A sheet cover closes the drive bay of a stair carrier, and its rear lip, sloping at 25 degrees, needs a support that completes the 3 mm steel frame beneath it; the frame's two sides are 474 mm apart. Measured along the slope from the lip's screw line, the tail sheet begins 7.7 mm to the rear and an 8 mm foam seal lies from 7.4 to 15.4 mm to the front. Two M5 blind rivet nuts go in 110 mm either side of the middle, each with a 7 mm body, a 1 mm shim under its head and a grip of 2.5 to 4.5 mm, and the loads are the squeezed seal and, through the two nuts, up to 70 N from the battery that rides on the cover; 300 a year.

This is a flat strip, laser-cut from 3 mm S235 and welded in at its ends and along the tail sheet. The thickness matches the frame, so the seal lies on one level. With the shim it makes a grip of 4 mm, inside the rivet nut's range.

Its length is the full 474 mm between the frame's sides. The width is 23.7 mm: from the tail sheet, past the nuts, to 0.6 mm beyond the seal's front edge. The two 7 mm holes are cut with the outline. A fold would stiffen the strip, but neither foam pressure nor the battery calls for one, and a flat part needs no bending step. The battery's 35 N at each nut acts only 7.7 mm from the weld to the tail sheet: 0.27 N m, or 14 MPa if just 13 mm of the strip's length takes it. The tail sheet, itself folded, carries the load on to the sides.

The model, in CadQuery:

```python
"""Cover bar."""

import math
import cadquery as cq

SIDES = (-1, 1)  # right, left
WALL_T = 5
WALL_OUT_Y = 266
WALL_IN_Y = WALL_OUT_Y - WALL_T
LEDGE_W = 24
LEDGE_T = 3
LEDGE_REAR = -492
RIVET_HOLE = 7
COVER_SCREW_Y = 253
LIP_SLOPE, LIP_X, LIP_SCREW_X, LIP_SCREW_YS = 25, -513.5, -506.5, (110, COVER_SCREW_Y)  # the cover's rear lip

LEDGE_IN_Y = WALL_IN_Y - LEDGE_W

rear, front = ((x - LIP_SCREW_X) / math.cos(math.radians(LIP_SLOPE)) for x in (LIP_X, LEDGE_REAR))
bar = (
    cq.Workplane("XY")
    .box(front - rear, 2 * LEDGE_IN_Y, LEDGE_T, centered=(False, True, False))
    .translate((rear, 0, 0))
    .faces(">Z")
    .workplane(origin=(0, 0, 0))
    .pushPoints([(0, s * LIP_SCREW_YS[0]) for s in SIDES])
    .hole(RIVET_HOLE)
)

result = bar
```
